- Connects a welding transformer's lower pad to a copper strap that leads to the gun's arm.
- Transformer pad: copper, 60 mm wide and 72 mm high, with four M8 threads 19 mm deep on 26 × 52 mm. It has no thread in the middle.
- Strap: 40 mm wide and 22 mm thick. It lies flat on this part's front, with its upper end 18 mm above the pad's centre, and runs down past the pad's lower edge.
- The strap's M12 bolt sits at the pad's centre and reaches 17 mm beyond the strap's contact face.
- Current: 6 kA continuous. The joints heat and cool at every weld.
- It must come off with hand tools when the transformer is changed.

The strap needs one large bolt in the middle, and the pad offers only four M8 threads around it. The terminal adapts one to the other. For 6 kA it is copper, and it covers the whole pad, 60 × 72 mm, to use all the contact surface there is.

It is 18 mm thick, because the M12 thread through its centre must take the 17 mm of bolt without letting it touch the transformer.

The strap runs down over the two lower M8 screws. All four heads are therefore sunk in 14 mm counterbores, 9 mm deep, and the strap lies flat. That leaves 9 mm of copper under each head.

The plate is milled, so that both contact faces are flat and parallel. Its corners have a 2 mm radius.

The part in build123d (millimetres):

```python
"""Terminal."""

from build123d import *

CLEAR = {4: 4.5, 5: 5.5, 6: 6.6, 8: 9, 10: 11, 12: 13.5}
COUNTERBORE = {4: 7.5, 8: 14, 10: 17.5, 12: 20}
PAD_W = 60
PAD_H = 72
PAD_SCREW_PITCH = (26, 52)
TERMINAL_T = 18
TERMINAL_SINK = 9

with BuildPart() as terminal:
    with BuildSketch():
        RectangleRounded(PAD_W, PAD_H, 2)
    extrude(amount=-TERMINAL_T)
    with GridLocations(*PAD_SCREW_PITCH, 2, 2):
        CounterBoreHole(CLEAR[8] / 2, COUNTERBORE[8] / 2, TERMINAL_SINK)
    Hole(12 / 2)  # M12 thread

result = terminal.part
```
